Behind a robot joint's motor, this case holds a 1.5 N m brake and the rear bearing, and carries encoder and wiring; 300 a year. From its rear face, a cover of 96 mm bore meets it at 2 mm, a 37 x 7 mm bearing lies at 3 mm on a 0.75 mm spring washer, the 75.92 mm brake stands at 9 mm, hollowed 1.5 mm deep and at least 38 mm wide for the bearing's end, and the motor's 95.99 mm spigot enters 2.5 mm from the joint at 27 mm. Screws seen from the front (circle/first angle): four M4 ties 85/20°, two M4 85/45°, M3 threes for brake 68/45°, cover 84/10° and posts 61/115°, one earth M3 61/95°, three M2.5 61/10°; a 3 mm dowel 85/335°; and (radius/offset) clamp M3 38.5/±15 at 165°, read head M2.5 32/±8.5 and 3 mm dowels 26/±8 at 45°, socket M2.5 42/±9.2 at 80° round its 6.8 x 12.8 mm body.

One floor carries everything, so its thickness comes first. The bearing starts 3 mm in; with 0.75 mm for the washer, a 2.25 mm lip remains behind it. At 10 mm the floor also gives the small screws full threads and lets the brake sit 1 mm deep in a 76 mm recess that centres it.

I turn the case from 6061 bar. The motor's pilot and the bearing seat are bored in one chucking, because any offset between them would tilt the shaft. The seat is 37.02 mm, so that the bearing can slide under its spring. The pilot bore is 96 mm and the wall 3 mm.

The heads of the two M4 screws at 45° sink 4.5 mm and the brake screws' 3.2 mm, below the rear face; the ties sink 2.5 mm. The socket's window goes right through, with 2.5 mm corners for the cutter. The three dowel holes are press fits.

The part in CadQuery (millimetres):

```python
"""Brake case. Its rear face is z = 0 and its front looks up; the Z_ constants count from the actuator's rear face, 25 further back."""

import math
import cadquery as cq


class Pattern:
    def __init__(self, circle, count, first):  # pitch circle, number of holes, angle of the first
        self.circle, self.count, self.first = circle, count, first


PITCH = {2.5: 0.45, 3: 0.5, 4: 0.7, 5: 0.8}
CLEAR = {2.5: 2.9, 3: 3.4, 4: 4.5, 5: 5.5}
COUNTERBORE = {3: 6.2, 4: 7.5}
POINT = 118  # drill point
EASY = 0.08
LEAD, EDGE = 0.5, 0.3  # lead-in chamfer, broken edge
DOWEL = 3
DOWEL_TIGHT = 2.98
DOWEL_DEPTH = 5
CAN_D = 102
Z_CASE = 27
Z_MOTOR = 52
TIE_SCREWS, Z_TIE = Pattern(85, 4, 20), 27.5
CASE_SCREWS = Pattern(TIE_SCREWS.circle, 2, 45)
Z_CASE_SCREW = 29.5
CASE_DOWEL = Pattern(TIE_SCREWS.circle, 1, 335)
REAR_SCREWS = Pattern(84, 3, 10)
REAR_BEARING, Z_REAR_BEARING = (25, 37, 7), 28  # 6805; its seals keep brake dust and grease from the encoder
REAR_SEAT = REAR_BEARING[1] + 0.02
WASHER, END_FLOAT = (29.5, 36.5, 0.5), 0.25
Z_WASHER = Z_REAR_BEARING - WASHER[2] - END_FLOAT
CAN_ID = 96
CORNER_R = 2.5
Z_FLOOR, Z_FLOOR_TOP, FLOOR_BORE = 25, 35, 29
CORE_OD = 76
Z_CORE = 34
BRAKE_SCREWS = Pattern(68, 3, 20)
HEAD_DEPTH = 3.2
CORE_SCREWS = Pattern(BRAKE_SCREWS.circle, 3, 45)
HEAD_ANGLE = 45
HEAD_SCREWS = [(32, -8.5), (32, 8.5)]
HEAD_DOWELS = [(26, -8), (26, 8)]
GUARD_SCREWS = Pattern(61, REAR_SCREWS.count, REAR_SCREWS.first)
POSTS, FLOOR_THREAD = Pattern(61, 3, 115), 6
SOCKET_ANGLE = 80
SOCKET_R = 42
SOCKET_W = 13
SOCKET_T = 7
SOCKET_SCREWS = [(SOCKET_R, -9.2), (SOCKET_R, 9.2)]
EARTH = Pattern(61, 1, 95)
EXIT_ANGLE = 165
SADDLE_R = 38.5
SADDLE_SCREWS = [(SADDLE_R, -15), (SADDLE_R, 15)]
BRAKE_CASE = [
    (FLOOR_BORE, Z_FLOOR), (CAN_ID - EASY, Z_FLOOR, LEAD), (CAN_ID - EASY, Z_CASE), (CAN_D, Z_CASE, EDGE), (CAN_D, Z_MOTOR, EDGE),
    (CAN_ID, Z_MOTOR, LEAD), (CAN_ID, Z_FLOOR_TOP), (CORE_OD, Z_FLOOR_TOP, EDGE), (CORE_OD, Z_CORE),
    (REAR_SEAT, Z_CORE, LEAD), (REAR_SEAT, Z_WASHER), (FLOOR_BORE, Z_WASHER)]


def base(corners):
    """The height of a section's lowest face, which is the piece's origin."""
    return min(corner[1] for corner in corners)


def half_section(corners):
    """The outline that a round piece is revolved from, with its chamfers."""
    points = [(corner[0] / 2, corner[1] - base(corners)) for corner in corners]
    outline = []
    for k, ((x, z), corner) in enumerate(zip(points, corners)):
        if len(corner) == 3:
            for end in (points[k - 1], points[(k + 1) % len(points)]):
                t = corner[2] / math.dist((x, z), end)
                outline.append((x + t * (end[0] - x), z + t * (end[1] - z)))
        else:
            outline.append((x, z))
    return outline


def turned(outline):
    """A round solid about the z axis."""
    return cq.Workplane("XZ").polyline(outline).close().revolve(360, (0, 0, 0), (0, 1, 0))


def polar(r, angle, side=0):
    """The point r outward and side sideways on the ray at this angle."""
    c, s = math.cos(math.radians(angle)), math.sin(math.radians(angle))
    return (r * c - side * s, r * s + side * c)


def spots(pattern):
    return [polar(pattern.circle / 2, pattern.first + 360 * k / pattern.count) for k in range(pattern.count)]


def along(angle, offsets):
    return [polar(r, angle, side) for r, side in offsets]


def point_length(d):
    return d / 2 / math.tan(math.radians(POINT / 2))


def bores(places, d, depth):
    """Plain holes, up from the rear face."""
    return cq.Workplane("XY").pushPoints(places).circle(d / 2).extrude(depth)


def drilled(places, d, depth, drill, drill_depth):
    """Blind holes up from the rear face, each over a narrower one that ends in the drill's point."""
    tool = turned([
        (0, 0), (d / 2, 0), (d / 2, depth), (drill / 2, depth),
        (drill / 2, drill_depth), (0, drill_depth + point_length(drill))]).val()
    return cq.Workplane("XY").pushPoints(places).eachpoint(lambda loc: tool.moved(loc))


def tapped(places, size, depth):
    """Blind threads, drilled three pitches deeper."""
    return drilled(places, size, depth, size - PITCH[size], depth + 3 * PITCH[size])


def reamed(places, d, depth):
    """Blind dowel holes, drilled 0.2 under their size and 1 deeper."""
    return drilled(places, d, depth, DOWEL - 0.2, depth + 1)


floor = Z_FLOOR_TOP - Z_FLOOR
case = turned(half_section(BRAKE_CASE))
for screws, seat in ((TIE_SCREWS, Z_TIE), (CASE_SCREWS, Z_CASE_SCREW)):  # M4 clearance holes, with seats for the heads
    case = case.cut(bores(spots(screws), CLEAR[4], floor)).cut(bores(spots(screws), COUNTERBORE[4], seat - Z_FLOOR))
case = (
    case
    .cut(bores(spots(CORE_SCREWS), CLEAR[3], floor))
    .cut(bores(spots(CORE_SCREWS), COUNTERBORE[3], HEAD_DEPTH))
    .cut(bores(spots(REAR_SCREWS), 3, floor))
    .cut(tapped(spots(POSTS) + spots(EARTH) + along(EXIT_ANGLE, SADDLE_SCREWS), 3, FLOOR_THREAD))
    .cut(tapped(
        along(HEAD_ANGLE, HEAD_SCREWS) + along(SOCKET_ANGLE, SOCKET_SCREWS) + spots(GUARD_SCREWS), 2.5, FLOOR_THREAD))
    .cut(reamed(along(HEAD_ANGLE, HEAD_DOWELS), DOWEL_TIGHT, DOWEL_DEPTH))
    .cut(bores(spots(CASE_DOWEL), DOWEL_TIGHT, floor))
)
socket = (
    cq.Workplane("XY")
    .center(SOCKET_R, 0)
    .rect(SOCKET_T, SOCKET_W)
    .extrude(floor)
    .edges("|Z")
    .fillet(CORNER_R)
    .rotate((0, 0, 0), (0, 0, 1), SOCKET_ANGLE)
)
case = case.cut(socket)

result = case
```
